This is the coloured top cover of a toy camera drone. It also carries the power switch. Datum: x right, y to the nose, z up from the seam between the frame's shells.

- It lies on the frame's roof, a sphere of 239 mm radius with its top at (0, -13, 11.4). The roof's half width is about 13 mm at y 47, 21 at y -5 and 33 at y -21. A window in it, 45 mm wide and from y -35 to -10.3, leaves room for the button and its switch.
- Behind it a deck stands 0.9 mm above the roof. The deck's edge runs straight across at y -37.9 to x ±13.2, then to (±30, -50.8).
- The frame has 3.7 mm sockets at (0, 38), floor at z 1.4, and at (±27.5, -23), floors at z 5.1. Each has a 2 mm hole from below.
- A switch board hangs under it: top face at z 6.8, 2 mm holes at (±8.6, -17).
- A button, 9.8 x 9.6 mm, comes up at (0, -17). The top of its flange is at z 10.85 and must be stopped after 0.35 mm.
- 50,000 a year; it gets knocked when the craft lands upside down on uneven ground.

The cover is a show face that takes knocks, so I mould it in ABS. It is a 0.92 mm skin on a 240 mm sphere, which leaves 0.18 mm over the roof and puts its top 0.2 mm above the deck behind. A 0.45 mm chamfer breaks the exposed edge.

Everything else hangs from the inside, so no screw shows. Three 3.4 mm bosses reach the floors of the frame's sockets, and two more end at z 6.8 for the switch board. Their 1.4 mm pilots take 1.7 mm thread-forming screws and run 4.7 mm deep. That leaves 0.8 to 0.9 mm of skin above them, close to the wall elsewhere, which limits sink marks.

The button's opening has 0.2 mm of play all round. A collar 1 mm wide surrounds it and ends at z 11.2, where it stops the flange. All features draw straight up and down, so the mould needs no slide.

The part in build123d (millimetres):

```python
"""Canopy."""

from functools import cache
from math import radians, sqrt, tan
from build123d import *

WALL = 1.0
THIN = 0.9
DRAFT = 0.7
PILOT = 1.4
BOSS = 3.4
PILOT_DEPTH = 4.7
CANOPY = [(5.5, 49, 20), (12.7, 47, 2.5), (21.2, -5.5, 4), (33.1, -21, 2.5), (32.8, -35, 2), (22.5, -44.8, 1), (13.3, -37.7, 1.5)]
CROWN, CROWN_Y, CROWN_R = 12.5, -13, 240
CANOPY_SCREWS = [(0, 38), (-27.5, -23), (27.5, -23)]
BUTTON = [(2.9, 5, 0.8), (4.9, -1.3, 0.8), (4.1, -4.6, 0.8)]
BUTTON_Y = -17
COLLAR = 11.2
SWITCH_BOARD_TOP = 6.8
SWITCH_SCREW_X = 8.6
UP = (Align.CENTER, Align.CENTER, Align.MIN)


def crown(x, y):
    """The height of the canopy's top."""
    return CROWN - CROWN_R + sqrt(CROWN_R**2 - x**2 - (y - CROWN_Y) ** 2)


def post(points, d, root, tip, mode=Mode.ADD, draft=DRAFT):
    """Round bosses, or cored holes, of diameter d at the tip, with draft toward the root."""
    radii = (d / 2 + abs(tip - root) * tan(radians(draft)), d / 2)[:: 1 if tip > root else -1]
    with Locations(*[(x, y, min(root, tip)) for x, y in points]):
        if draft:
            Cone(*radii, abs(tip - root), align=UP, mode=mode)
        else:
            Cylinder(d / 2, abs(tip - root), align=UP, mode=mode)


def pilot(points, mouth, end):
    """Cored holes for the thread-forming screws, which narrow from the mouth."""
    post(points, PILOT, end, mouth, Mode.SUBTRACT, -0.55)


def outline(half, z=0, inset=0):
    """A symmetric outline with round corners, set in by inset."""
    rows = half + [(-x, y, r) for x, y, r in reversed(half)]
    points, radii = [], []
    for before, (x, y, r), after in zip(rows[-1:] + rows, rows, rows[1:] + rows):
        a, b = Vector(x - before[0], y - before[1]).normalized(), Vector(after[0] - x, after[1] - y).normalized()
        points.append(Vector(x, y) + Vector(a.Y + b.Y, -a.X - b.X) * (inset / (1 + a.dot(b))))
        radii.append(max(r - inset if a.cross(b).Z < 0 else r + inset, 0.4))
    with BuildSketch() as sketch:
        with BuildLine():
            FilletPolyline(*points, radius=radii, close=True)
        make_face()
    return Pos(0, 0, z) * sketch.face()


def prism(half, low, high, inset=0, mode=Mode.ADD):
    extrude(outline(half, low, inset), high - low, dir=(0, 0, 1), mode=mode)


@cache
def dome(depth):
    """All that lies more than depth under the canopy's top."""
    with BuildPart() as part:
        with Locations((0, CROWN_Y, CROWN - CROWN_R)):
            Sphere(CROWN_R - depth, rotation=(0, 90, 0))
    return part.part


def canopy_seat(x, y):
    """Where a boss of the canopy ends."""
    return round(crown(x, y) - 5.6, 1)


@cache
def make_canopy():
    with BuildPart() as part:
        prism(CANOPY, 0, CROWN + 1)
        add(dome(0), mode=Mode.INTERSECT)
        chamfer(max(part.faces().filter_by(GeomType.SPHERE), key=lambda face: face.area).edges(), 0.45)
        add(dome(THIN + 0.02), mode=Mode.SUBTRACT)
        # Bosses for the frame and the switch board, and the collar that stops the button
        switch_screws = [(side * SWITCH_SCREW_X, BUTTON_Y) for side in (-1, 1)]
        with BuildPart():
            for x, y in CANOPY_SCREWS:
                post([(x, y)], BOSS, CROWN, canopy_seat(x, y))
            post(switch_screws, BOSS, CROWN, SWITCH_BOARD_TOP)
            extrude(Pos(0, BUTTON_Y) * outline(BUTTON, COLLAR, -1.2), 2, dir=(0, 0, 1))
            add(dome(WALL / 2), mode=Mode.INTERSECT)
        for x, y in CANOPY_SCREWS:
            pilot([(x, y)], canopy_seat(x, y), canopy_seat(x, y) + PILOT_DEPTH)
        pilot(switch_screws, SWITCH_BOARD_TOP, SWITCH_BOARD_TOP + PILOT_DEPTH)
        extrude(Pos(0, BUTTON_Y) * outline(BUTTON, COLLAR - 1, -0.2), 4, dir=(0, 0, 1), mode=Mode.SUBTRACT)
    return part.part


result = make_canopy()
```
